The two halves of a door closer's folding arm meet at an upright pin, fixed for good in the lower half. The fitter must be able to lift the upper half off it to set its length, then secure it again. Heights count from the lower arm's top face.

- Lower arm: steel, 6 mm thick, with a 6.1 mm hole.
- A loose spacer with a 10.1 mm bore, from 0 to 5 mm.
- The upper arm's eye, 11.6 mm high, resting on the spacer; it turns on a bronze bush with a 10 mm bore.
- An M5 x 8 screw and a washer, 15 mm across and 1 thick, keep the eye on without pinching it.
- Side load up to 610 N, at 10.8 mm.
- Indoor use, 200,000 a year.

A shouldered rivet does both jobs: its tail is set for good under the lower arm, and its top is tapped for the removable screw. Cold-heading steel C10C can be headed at this volume and is soft enough to rivet. Zinc plating protects it.

The shoulder is 9.88 mm across, which leaves 0.12 mm of play in the bush. It is 17.1 mm high: 5 for the spacer, 11.6 for the eye and 0.5 of play. The washer therefore tightens against the pin, and the eye stays free.

The tail is 6 mm, stepped down so that the shoulder bears on the arm. Its set head is 9.5 mm across and 2 thick.

The screw reaches 7 mm into 9 mm of M5 thread. The drilling stops more than 4 mm above the arm, so the pin is solid where the side load bends it most.

The part in FreeCAD (millimetres):

```python
"""Elbow pin."""

from math import radians, tan
import FreeCAD as App
import Part
from FreeCAD import Vector

ARM_T = 6
LINK_H = 11.6
PIN_D = 9.88
PIN_TAIL = 6
PIN_PLAY = 0.5
ELBOW_M = 5
ELBOW_PITCH = 0.8
ELBOW_TAPPED = 9
ELBOW_DRILLED = 11.5
SPACER_T = 5
ELBOW_SET_D = 9.5
ELBOW_SET_T = 2
POINT = tan(radians(31))  # a drill point's height for each mm of radius
ELBOW_PIN_L = SPACER_T + LINK_H + PIN_PLAY


def turned(*outline):
    """A solid of revolution about z, from the (diameter, z) corners of its outline."""
    points = [Vector(d / 2, 0, z) for d, z in outline]
    face = Part.Face(Part.makePolygon(points + points[:1]))
    return face.revolve(Vector(0, 0, 0), Vector(0, 0, 1), 360)


def tapped(d, pitch, length, depth):
    """A blind thread down from z = 0, in its drilled hole."""
    return turned((0, 1), (d, 1), (d, -length), (d - pitch, -length), (d - pitch, -depth), (0, -depth - (d - pitch) / 2 * POINT))


ELBOW_PIN = [(0, ELBOW_PIN_L), (PIN_D - 1, ELBOW_PIN_L), (PIN_D, ELBOW_PIN_L - 0.5), (PIN_D, 0), (PIN_TAIL, 0), (PIN_TAIL, -ARM_T)]

z = -ARM_T - ELBOW_SET_T
# the riveting punch leaves a ring and a dimple
pin = turned(*ELBOW_PIN, (ELBOW_SET_D, -ARM_T), (ELBOW_SET_D, z + 1), (ELBOW_SET_D - 1.5, z + 0.4), (5.5, z + 0.4), (5, z), (3, z), (0, z + 0.8))
pin = pin.cut(tapped(ELBOW_M, ELBOW_PITCH, ELBOW_TAPPED, ELBOW_DRILLED).translated(Vector(0, 0, ELBOW_PIN_L)))

result = pin
Part.show(result)
```
